A gearbox is to accept different motors, so the piece between housing and motor is separate. This one is for the IEC 71 B14 motor. Take the housing's seat as zero and measure towards the motor; angles run anticlockwise from the right, seen from the motor.

- At 0: flat seat with a bore of 62 H7, free for 9 mm below the seat; four M6 threads, 13 mm deep, on a 76 mm circle at 22, 112, 202 and 292 degrees.
- At 32 mm: motor face, 105 mm across, with a spigot of 70 mm; four M6 bolts on an 85 mm circle at 75, 165, 255 and 345 degrees.
- A coupling 42 mm across turns inside, from 4 to 29 mm.
- The motor must sit on the worm's axis and come off without disturbing the housing.
- Load: a motor of about 7 kg, overhung, and 6 Nm of torque either way.
- Dusty halls, up to 40 °C. Yearly need: 30,000.

Both ends have to centre, one on the housing's bore and one on the motor's spigot. I make the flange a bell in die-cast A380, and turn the centring faces.

At the housing end a pilot of 61.95 mm enters the 62 bore by 3 mm. At the motor end a 70 mm recess, 3 mm deep, takes the spigot. The loads are small, so the bell's wall is about 3.5 mm and the motor plate 7 mm, with four tapered ribs between them.

The housing screws sit inside the bell on a floor 5 mm thick, so an M6 x 16 has 11 mm in the thread. Their circle is wider than the bell, and each head gets its own bay, 13 mm wide at the mouth, with a wall of 2.2 mm round its end (radii of 8.5 and 6.3 mm at the plate's back), thinning to 2.0 mm at its sides where it runs into the bell. The floor's opening is about 54 mm, which leaves some 6 mm round the coupling.

The motor's bolts lie in 6.6 mm slots that are open at the rim. Draft and a 1 mm rounding widen the slots to about 9 mm at the plate's back, where a bare M6 head finds almost no flat to sit on. I therefore put a washer 12 mm across under each bolt in a slot, which rests on 1.5 mm at either side and clears the foot of the bell by 0.5 mm. It is 1.6 mm thick and of 300 HV (ISO 7089), so that it doesn't dish over the slot, and an M6 x 16 still has 7.4 mm in the motor's thread. Eight more holes, 15 degrees to either side of the slots, let the motor be turned by that much. Slots, bays and ribs all lie along the die's pull.

The model, in CadQuery:

```python
"""Motor flange, about the worm's axis.

Z runs towards the motor; the housing's seat is at z = 77, not 0, and the motor face at z = 109."""

import math
import cadquery as cq

DRAFT = 1.5
STOCK = 0.5
BLEND = 1.5
EDGE_BREAK = 0.3
MOTOR_PAD = 77
M6_CLEAR = 6.6
B6007 = (35, 62, 14, 43.6)
MOTOR_FACE, FLANGE_D, FLANGE_T, RECESS_D, RECESS_DEPTH, MOTOR_CIRCLE = 109, 105, 7, 70, 3, 85
SLOT_START, NECK_R, FLANGE_WALL = 75, 35, 3.5
FLANGE_CIRCLE = 76
FLANGE_START = 22
FLANGE_FLOOR = 82
FLANGE_PILOT = 74
FLANGE_PLAY = 0.05
FLANGE_BORE = 54


def polar(r, angle):
    return r * math.cos(math.radians(angle)), r * math.sin(math.radians(angle))


def circle_of(d, count, start=0):
    return [polar(d / 2, start + k * 360 / count) for k in range(count)]


FLANGE_SCREWS = circle_of(FLANGE_CIRCLE, 4, FLANGE_START)
SPARE_HOLES = circle_of(MOTOR_CIRCLE, 4, SLOT_START - 15) + circle_of(MOTOR_CIRCLE, 4, SLOT_START + 15)


def turned(profile):
    """A body of revolution about Z, from (radius, z) corners."""
    return cq.Workplane("XZ").polyline(profile).close().revolve(360, (0, 0, 0), (0, 1, 0))


def drafted(outline, z, depth, edge=0, angle=DRAFT, start=0):
    """A boss or pocket that narrows downwards from z, with its far edge rounded.

    The outline's x axis points to the start angle."""
    plane = cq.Plane(origin=(0, 0, z), xDir=(*polar(1, start), 0), normal=(0, 0, -1))
    body = cq.Workplane(plane).placeSketch(outline).extrude(depth, taper=angle)
    if edge:
        body = body.faces("<Z").edges().fillet(edge)
    return body


def disc(r):
    return cq.Sketch().circle(r)


def corners_at(r):
    return lambda v: abs(math.hypot(v.X, v.Y) - r) < 1e-3


def bayed(r, reach, width, blend):
    """A disc with four round-ended bays, blended where they leave it."""
    half = width / 2
    toe = math.sqrt((r + blend) ** 2 - (half + blend) ** 2)
    spread = math.degrees(math.atan2(half + blend, toe))

    def at(x, y, turn):
        return polar(math.hypot(x, y), math.degrees(math.atan2(y, x)) + turn)

    outline = cq.Workplane("XY").moveTo(toe, -half)
    for turn in (0, 90, 180, 270):
        outline = (
            outline.lineTo(*at(reach, -half, turn))
            .tangentArcPoint(at(reach, half, turn), relative=False)
            .lineTo(*at(toe, half, turn))
            .tangentArcPoint(polar(r, turn + spread), relative=False)
            .tangentArcPoint(polar(r, turn + 90 - spread), relative=False)
            .tangentArcPoint(at(toe, -half, turn + 90), relative=False)
        )
    return cq.Sketch().face(outline.close().val())


def flange_outside():
    back, face, foot = MOTOR_FACE - FLANGE_T, MOTOR_FACE + STOCK, MOTOR_PAD - STOCK
    plate = (
        disc(FLANGE_D / 2)
        .parray(MOTOR_CIRCLE / 2 + 10, 0, 360, 4)
        .slot(20, M6_CLEAR, mode="s")  # each motor bolt here takes a 12 mm washer, 300 HV
        .reset()
        .vertices()
        .filter(corners_at(FLANGE_D / 2))
        .fillet(BLEND)
        .reset()
    )
    neck = (
        disc(NECK_R)
        .parray(FLANGE_CIRCLE / 2, 0, 360, 4)
        .circle(8.5)
        .reset()
        .clean()
        .vertices()
        .filter(corners_at(NECK_R))
        .fillet(2.5)
        .reset()
    )
    casting = drafted(plate, face, face - back, 1, start=SLOT_START).union(
        drafted(neck, back, back - foot, start=FLANGE_START)
    )
    root = casting.faces("|Z").faces(">Z[1]").val().innerWires()[0]
    casting = casting.newObject(root.Edges()).fillet(1)
    casting = casting.union(drafted(disc(B6007[1] / 2 + STOCK), foot, MOTOR_PAD - FLANGE_PILOT))
    rib = flange_rib()
    for k in range(4):
        casting = casting.union(rib.rotate((0, 0, 0), (0, 0, 1), SLOT_START + 45 + 90 * k))
    return casting


def flange_inside():
    face = MOTOR_FACE + STOCK
    bell = bayed(NECK_R - FLANGE_WALL, FLANGE_CIRCLE / 2, 13, 2)  # with a bay for each screw
    return (
        drafted(bell, face, face - FLANGE_FLOOR, 0.6, start=FLANGE_START)
        .union(drafted(disc(RECESS_D / 2 - STOCK), face, RECESS_DEPTH))
        .union(drafted(disc(FLANGE_BORE / 2), FLANGE_FLOOR, FLANGE_FLOOR - FLANGE_PILOT + STOCK, angle=2))
    )


def flange_rib():
    back = MOTOR_FACE - FLANGE_T
    root, top_tip, low_tip = NECK_R - 2, FLANGE_D / 2 - 2, NECK_R - 1
    return (
        cq.Workplane("XY", origin=(0, 0, back + 1))
        .moveTo((root + top_tip) / 2, 0)
        .rect(top_tip - root, 3.2)
        .workplane(offset=-15)
        .moveTo((root + low_tip) / 2, 0)
        .rect(low_tip - root, 2.4)
        .loft()
    )


pilot = (B6007[1] - FLANGE_PLAY) / 2
flange = (
    flange_outside()
    .cut(flange_inside())
    .intersect(turned([
        (0, FLANGE_PILOT), (pilot - STOCK, FLANGE_PILOT), (pilot, FLANGE_PILOT + STOCK), (pilot, MOTOR_PAD), (FLANGE_D / 2, MOTOR_PAD),
        (FLANGE_D / 2, MOTOR_FACE - EDGE_BREAK), (FLANGE_D / 2 - EDGE_BREAK, MOTOR_FACE), (RECESS_D / 2 + EDGE_BREAK, MOTOR_FACE),
        (RECESS_D / 2, MOTOR_FACE - EDGE_BREAK), (RECESS_D / 2, MOTOR_FACE - RECESS_DEPTH), (0, MOTOR_FACE - RECESS_DEPTH),
    ]))
    .copyWorkplane(cq.Workplane("XY", origin=(0, 0, MOTOR_FACE)))
    .pushPoints(SPARE_HOLES)
    .hole(M6_CLEAR, FLANGE_T + 1)
    .pushPoints(FLANGE_SCREWS)
    .hole(M6_CLEAR)
)

result = flange
```
